A walking toy is driven by one flat spiral spring, wound by a key. The need is 16,000 a year.

- Inner end: a 5.5 mm core, 10.3 long, with a flat 2.2 mm from its axis. On the flat stand two ramped hooks, 1.0 mm across, 0.5 high and 8 apart. The spring must pull on them, yet slip over them when the key is turned the wrong way.
- Outer end: a fixed post of 2.5 mm, its axis 13.3 mm from the core's.
- A 2.8 mm shaft stands 11.4 mm from the core's axis and limits the coils.
- The toy walks only above 15 N mm. It needs at least three and a half turns above that, and no more than eight in all.
- There is no other winding stop: the spring itself must stop the key at 0.34 N m.
- The end on the post must not open under that load. A 1.5 mm rivet may be bought.

Length, thickness and room settle this spring together. I take hardened strip of 10 x 0.15 mm, about 590 mm long. Run down, it coils 14.5 times at 0.5 mm pitch, to a radius of 9.9 mm; the shaft's surface is at 10.0. Tight, it packs (5.9 - 2.75) / 0.15 = 21 turns. The difference, 6.5, is the winding, and the solid pack is the stop.

Plain bending gives 206,000 x 0.0028 x 40.8 / 590 = 40 N mm, so about four turns lie above 15.

The inner end is a flat tongue. A notch 1.2 mm wide and 2 mm deep in each edge leaves a T that the hooks catch.

The outer end bends round the post and back onto itself, and is riveted shut. The stop pulls 340 / 5.9 = 58 N; across the 1.6 mm rivet hole that is 58 / (8.4 x 0.15) = 46 MPa. The strip is coiled, stress relieved, blackened, and preset by winding it tight.

The model, in CadQuery:

```python
"""Mainspring."""

from math import acos, copysign, cos, degrees, radians, sin, tan
import cadquery as cq

PIVOT_PLAY = 0.1
POST_D = 2.5
ARBOR_CORE_D = 5.5
CORE_FLAT = 2.2
CORE_CORNER_R = 1.0
SPRING_W = 10
SPRING_T = 0.15
SPRING_TONGUE = 1.6
NOTCH_W = 1.2
NOTCH_L = 2
SPRING_FIRST_R, SPRING_PITCH, SPRING_HALF_TURNS = 3.1, 0.5, 29  # run down
EYE_LEAD, EYE_SPREAD, EYE_BEND_R, EYE_LAP, EYE_GAP = 5.5, 25, 1.5, 4.5, 0.02
RIVET_HOLE_D = 1.6
RIVET_BACK = 1.5


def turn(angle):
    return cq.Location((0, 0, 0), (0, 0, 1), angle)


def side_view(start, steps, thick):
    """The edge of a bent strip whose middle leaves start along its x axis. A step is a length or a bend (angle, inside radius); a positive angle turns toward the y axis."""
    at, moves = start, []
    for step in steps:
        if isinstance(step, tuple):
            angle, radius = step
            r = copysign(radius + thick / 2, angle)
            pivot = at * cq.Location((0, r, 0))
            middle, end = (pivot * turn(angle * k / 2) * cq.Location((0, -r, 0)) for k in (1, 2))
        else:
            middle, end = None, at * cq.Location((step, 0, 0))
        moves.append((at, middle, end))
        at = end

    def edge(place, offset):
        return (place * cq.Location((0, offset, 0))).toTuple()[0][:2]

    # out along one side of the strip, back along the other
    back = [move[::-1] for move in reversed(moves)]
    view = cq.Workplane("XY").moveTo(*edge(start, thick / 2))
    for half, path in ((-thick / 2, moves), (thick / 2, back)):
        view = view.lineTo(*edge(path[0][0], half))
        for _, middle, end in path:
            if middle is None:
                view = view.lineTo(*edge(end, half))
            else:
                view = view.threePointArc(edge(middle, half), edge(end, half))
    return view.close()


def spring_coils():
    """Radius of the run-down spring at each half turn; the first lies on the core."""
    return [(ARBOR_CORE_D + SPRING_T) / 2] * 2 + [SPRING_FIRST_R + k * SPRING_PITCH / 2 for k in range(SPRING_HALF_TURNS - 1)]


EYE_R, EYE_OFFSET = (POST_D + PIVOT_PLAY + SPRING_T) / 2, (SPRING_T + EYE_GAP) / 2
EYE_FLANK = ((EYE_R + EYE_BEND_R) * cos(radians(EYE_SPREAD)) - EYE_BEND_R - EYE_OFFSET) / sin(radians(EYE_SPREAD))
LAP = turn(180 * SPRING_HALF_TURNS) * cq.Location((spring_coils()[-1] + EYE_OFFSET, EYE_LEAD, 0))  # between the two layers, where the eye opens
RIVET_SEAT = (LAP * cq.Location((0, -RIVET_BACK, SPRING_W / 2))).toTuple()[0]
SPRING_START = (CORE_FLAT + SPRING_T / 2, -SPRING_TONGUE, 0)


def mainspring_steps():
    """From the tongue on the core's flat, through the coils, round the anchor post and back onto itself."""
    radii, spread = spring_coils(), (EYE_SPREAD, EYE_BEND_R - SPRING_T / 2)
    corner = acos((CORE_FLAT - CORE_CORNER_R) / (ARBOR_CORE_D / 2 - CORE_CORNER_R))
    grip = [SPRING_TONGUE + (CORE_FLAT - CORE_CORNER_R) * tan(corner), (degrees(corner), CORE_CORNER_R), (180 - degrees(corner), ARBOR_CORE_D / 2)]
    coils = [(180, (a + b - SPRING_T) / 2) for a, b in zip(radii[1:], radii[2:])]
    half_eye = (-90 - EYE_SPREAD, EYE_R - SPRING_T / 2)
    return [*grip, *coils, EYE_LEAD, spread, EYE_FLANK, half_eye, half_eye, EYE_FLANK, spread, EYE_LAP]


spring = side_view(cq.Location(SPRING_START) * turn(90), mainspring_steps(), SPRING_T).extrude(SPRING_W)
rivet_hole = (
    cq.Workplane("YZ", origin=RIVET_SEAT)
    .circle(RIVET_HOLE_D / 2)
    .extrude(2 * SPRING_T, both=True)
)
notches = (
    cq.Workplane("YZ", origin=(SPRING_START[0], 0, 0))
    .pushPoints([(0, 0), (0, SPRING_W)])
    .slot2D(2 * NOTCH_L, NOTCH_W, 90)
    .extrude(SPRING_T, both=True)
)

result = spring.cut(rivet_hole).cut(notches)
```
